On a spraying drone's landing gear, a level brace meets each sloping leg. A two-piece clamp joins them; this is one of its halves, and the other is its mirror image.
- Leg: 20 x 1.5 mm tube of 6061-T6, running through. Brace: 16 mm tube, whose end stops 13 mm from the leg's axis.
- The angle between the brace and the leg just above it is 74°, with both axes in the joint's parting plane.
- M4 bolts square to that plane pass through the tubes: one through the leg 20 mm below the crossing, one through the brace 31 mm from it. Grip length over both halves: 28 mm.
- Hard landing: the brace pulls with 77 N, and the leg bends with 12 N·m.
- Outdoors, hosed down, spray chemicals.
- 80,000 a year of this hand.

Welding thin 6061-T6 tube would soften it just where the leg bends, so the joint is clamped. PA6-GF30, injection moulded, forms both half-round seats in one shot with no machining.

The shell round the leg is 3 mm thick and runs 28 mm down and 20 mm up from the crossing. The longer side holds the bolt. Round the brace it is 2.8 mm thick and reaches 42 mm out, so 29 mm of tube lies in the seat, against a step at 13 mm. The shell's ends slope off within 1.5 mm, which is too short to ease the grip on the bending leg. The leg bears that: 12 N·m on its section modulus of 375 mm³ gives 32 MPa, and 6061-T6 yields at 240 MPa or more.

Each bolt has a boss that narrows to a flat face 8.9 mm across, 14 mm from the parting plane, which gives the 28 mm grip. The half is cut back 0.2 mm from that plane. With its partner that leaves a 0.4 mm gap, and the bolts tighten on the tubes.

The part in build123d (millimetres):

```python
"""Brace tee half A. The tubes' axes cross at the origin; x runs up the leg, and z is square to the parting plane."""

import math
from build123d import *

LEG_D = 20
LEG_SPLAY = 16
BRACE_D = 16
TEE_SEAT, TEE_BOLT, TEE_RUN_BOLT = 13, 31, -20
Z = Vector(0, 0, 1)
CUT = Mode.SUBTRACT


def tan(degrees):
    return math.tan(math.radians(degrees))


def cos(degrees):
    return math.cos(math.radians(degrees))


def polar(r, degrees):
    return r * cos(degrees), r * cos(degrees - 90)


def outline(corners, inset=0.0):
    """A sketch through the corners, each rounded by its radius, with every side moved in by inset."""
    points = [Vector(c[0], c[1]) for c in corners]
    hand = math.copysign(1, sum(a.cross(b).Z for a, b in zip(points, points[1:] + points[:1])))
    if hand < 0:
        return outline(corners[::-1], inset)
    bends = []
    for k, corner in enumerate(corners):
        a, b = (points[k] - points[k - 1]).normalized(), (points[(k + 1) % len(points)] - points[k]).normalized()
        at = points[k] + Z.cross(a + b) * (inset / (1 + a.dot(b)))
        turn = math.atan2(a.cross(b).Z, a.dot(b))
        r = max(corner[2] - math.copysign(1, turn) * inset, 0.4) if corner[2:] and corner[2] else 0
        back = r * math.tan(abs(turn) / 2)
        bends.append((at - a * back, at + (b - a).normalized() * (r / math.cos(turn / 2) - r), at + b * back) if r else (at,))
    with BuildSketch() as sketch:
        with BuildLine():
            for bend, following in zip(bends, bends[1:] + bends[:1]):
                if len(bend) > 1:
                    ThreePointArc(*bend)
                Line(bend[-1], following[0])
        make_face()
    return sketch.face()


def turned(profile, on=Plane.XY, mode=Mode.ADD):
    """A revolve of the points (radius, height) about the plane's normal."""
    revolve(Plane(on.origin, on.x_dir, -on.y_dir) * outline(profile), Axis(on.origin, on.z_dir), mode=mode)


def boss(x, y, d, z0, z1, draft=0.0, on=Plane.XY, mode=Mode.ADD):
    """A round boss or pocket, d across at z0, that narrows by the draft angle."""
    turned([(0, z0), (d / 2, z0), (d / 2 - abs(z1 - z0) * tan(draft), z1), (0, z1)], Plane(on.from_local_coords((x, y)), on.x_dir, on.z_dir), mode)


BRACE_ANGLE = 90 - LEG_SPLAY
TEE_RUN, TEE_BRANCH, TEE_FLAT, TEE_WALL, TEE_SPLIT = (-28, 20), 42, 14, 3, 0.2


def tee_bolts(angle):
    """Seats of the bolt through the run, and of the bolt through the branch."""
    return [(TEE_RUN_BOLT, 0, TEE_FLAT), (*polar(TEE_BOLT, angle), TEE_FLAT)]


def tee_branch(angle):
    return Plane((0, 0, 0), (*polar(1, angle + 90), 0), (*polar(1, angle), 0))


def tee_troughs(run_d, branch_d, angle, mode=Mode.ADD):
    (start, end), r, b = TEE_RUN, run_d / 2, branch_d / 2
    turned([(0, start - 2), (r, start), (r, end), (0, end + 2)], Plane.YZ, mode)
    turned([(0, 0), (b - 3, 0), (b - 1.2, TEE_SEAT - 0.2), (b, TEE_SEAT), (b, TEE_BRANCH), (0, TEE_BRANCH + 2)], tee_branch(angle), mode)


hand = 1
run_d = LEG_D
branch_d = BRACE_D
angle = hand * BRACE_ANGLE

(start, end), r, b = TEE_RUN, run_d / 2, branch_d / 2
with BuildPart() as tee:
    turned([(0, start), (r, start), (r + TEE_WALL, start + 1.5), (r + TEE_WALL, end - 1.5), (r, end), (0, end)], Plane.YZ)
    turned([(0, 0), (b, 0), (b + 2.8, TEE_SEAT), (b + 2.8, TEE_BRANCH - 1.5), (b, TEE_BRANCH), (0, TEE_BRANCH)], tee_branch(angle))
    for x, y, z in tee_bolts(angle):
        boss(x, y, 10, 6, z, 4)
        boss(x, y, 4.6, z, 2, 1, mode=CUT)
    tee_troughs(run_d, branch_d, angle, CUT)
    split(bisect_by=Plane.XY.offset(TEE_SPLIT))

result = tee.part
```
